Two closing levers in a circuit breaker's spring mechanism swing together through 36°. They need a common shaft that turns with them between two fixed plates.

All positions are along the shaft from its middle.

- Plates: 4 mm thick, inner faces at ±42, with 10.1 mm holes in which the shaft turns.
- Levers: 5 mm thick, bored 12 mm, their middles at ±13.5. They must not shift or turn on the shaft, and are fitted from its ends.
- Between 17 and 41 on both sides, spring heads come within 11.5 mm of the axis.
- Load with the springs charged: 2.4 kN across the shaft, shared equally by the levers.
- Life 5,000 operations; greased once.

1,200 shafts a year are needed.

Each lever passes 1.2 kN to its plate, 30.5 mm further out. That bends the shaft with 37 N m, and at the 12 mm seats gives about 215 MPa. C45 bears it; a shaft of 10 mm all through would see some 370 MPa. So only the journals are 10 mm, where they carry 1200 / (10 × 4) = 30 MPa in the plates.

The shaft is turned from 16 mm bar, which leaves a 22 mm long collar in the middle. The levers are pressed against it, and that sets their spacing without a gauge. Their seats are ground to 12.04 mm for the press fit. Outside them the shaft drops to 11.9 mm, so each lever slides freely until its last 5 mm.

Shoulders at ±41.8 leave 0.2 mm to each plate. Blackening adds no thickness that would upset the ground fits.

The model, in FreeCAD:

```python
"""Lever shaft."""

import FreeCAD as App
import Part
from FreeCAD import Vector


def row(count, pitch, middle=0):
    return [middle + (k - (count - 1) / 2) * pitch for k in range(count)]


PRESS = 0.04
PLAY = 0.2
MECH_X, MECH_W, PLATE_T, LINK_T = 58, 84, 4, 5
LEVERS_X = row(2, 27, MECH_X)
AXES = {"x": Vector(1, 0, 0)}


def turned(axis, start, *lands, lead=0.3):
    """A turned shape about the axis, with a lead-in at both ends: each land is (diameter, where it ends)."""
    corners = [(start, 0)]
    for d, end in lands:
        corners += [(corners[-1][0], d / 2), (end, d / 2)]
    first, last = lands[0][0] / 2, lands[-1][0] / 2
    corners[1:2] = [(start, first - lead), (start + lead, first)]
    corners[-1:] = [(end - lead, last), (end, last - lead), (end, 0)]

    # u runs along the axis, v is the radius
    along = AXES[axis]
    across = Vector(along.z, along.x, along.y)
    points = [along * u + across * v for u, v in corners]
    section = Part.Face(Part.makePolygon(points + points[:1]))
    return section.revolve(Vector(0, 0, 0), along, 360)


inner, outer = MECH_W / 2 - PLAY, MECH_W / 2 + PLATE_T
collar = (LEVERS_X[1] - LEVERS_X[0] - LINK_T) / 2
seat = collar + LINK_T
shaft = turned("x", -outer, (10, -inner), (11.9, -seat), (12 + PRESS, -collar), (16, collar), (12 + PRESS, seat), (11.9, inner), (10, outer))

result = shaft
Part.show(result)
```
